Background: a metronome is wound by a key, and a ratchet keeps the winding shaft from running back. This part catches the ratchet.

Positions are from the pawl's pivot, with the ratchet to the right.
- Ratchet: centre 11.6 mm right and 18 mm up. 16 teeth with radial faces, 15 mm diameter at the root and 18 mm at the tips. On the pawl's side the teeth move up in winding and down when running back.
- Pivot: a 3 mm rivet, with 1.4 mm between its head and the frame.
- Return spring: a hook of 0.2 mm wire, 4.9 mm below the pivot, pulling left.
- Load: up to 40 N down on the tip, when a key forced with 0.3 N m is let go.
- It must not jump out under load, and must ride over the teeth in winding.
- 50,000 a year.

Because the teeth run back downwards, the pawl can stand under them as a strut. Its flat top lies level with the ratchet's centre and meets a tooth's radial face squarely. The push comes down 2.6 to 4.1 mm to the ratchet's side of the pivot, so the load itself turns the pawl inwards and the spring only has to bring it there.

It is blanked from 1.2 mm C45 steel and hardened against wear at the tip. That thickness leaves 0.2 mm of play under the rivet's head, and the 3.2 mm hole gives the same round the rivet.

The neck below the tip is 3.3 mm wide. There 40 N acts about 2.6 mm off centre: 40 × 2.6 / (1.2 × 3.3²/6) + 40/4 = 58 MPa, far below what the steel bears.

The tail has a 1.6 mm hole for the spring's hook. Outer corners are rounded to 1.5 mm, and those of the tip to only 0.3 mm, to keep its bite.

The part in FreeCAD (millimetres):

```python
"""Pawl."""

import FreeCAD as App
import Part
from FreeCAD import Vector

Y_KEY = 8
Z_KEY = 45.5
Z_HOOK = 22.6
HOOK_HOLE = 1.6
PLAY = 0.1
RATCHET_ROOT = 7.5
Y_PAWL = -3.6
Z_PAWL = 27.5
PAWL_T = 1.2
PAWL_PIN = 3

x, y, tail = Y_KEY - RATCHET_ROOT - Y_PAWL, Z_KEY - Z_PAWL, Z_HOOK - Z_PAWL
points = [
    Vector(px, py, 0) for px, py in [
        (x, y), (x - 3, y), (x - 5, y - 4), (-3.8, 0),
        (-2.4, tail - 2.6), (2.4, tail - 2.6), (3.8, 0), (x - 1.7, y - 4),
    ]
]
pawl = Part.Face(Part.makePolygon(points + points[:1])).extrude(Vector(0, 0, PAWL_T))

upright = [e for e in pawl.Edges if e.BoundBox.ZLength > PAWL_T / 2]
pawl = pawl.makeFillet(1.5, [e for e in upright if e.BoundBox.YMax < y - 0.01])
upright = [e for e in pawl.Edges if e.BoundBox.ZLength > PAWL_T / 2]
pawl = pawl.makeFillet(0.3, [e for e in upright if e.BoundBox.YMin > y - 0.01])

pawl = pawl.cut(Part.makeCylinder(PAWL_PIN / 2 + PLAY, PAWL_T))
pawl = pawl.cut(Part.makeCylinder(HOOK_HOLE / 2, PAWL_T, Vector(0, tail, 0)))

result = pawl
Part.show(result)
```
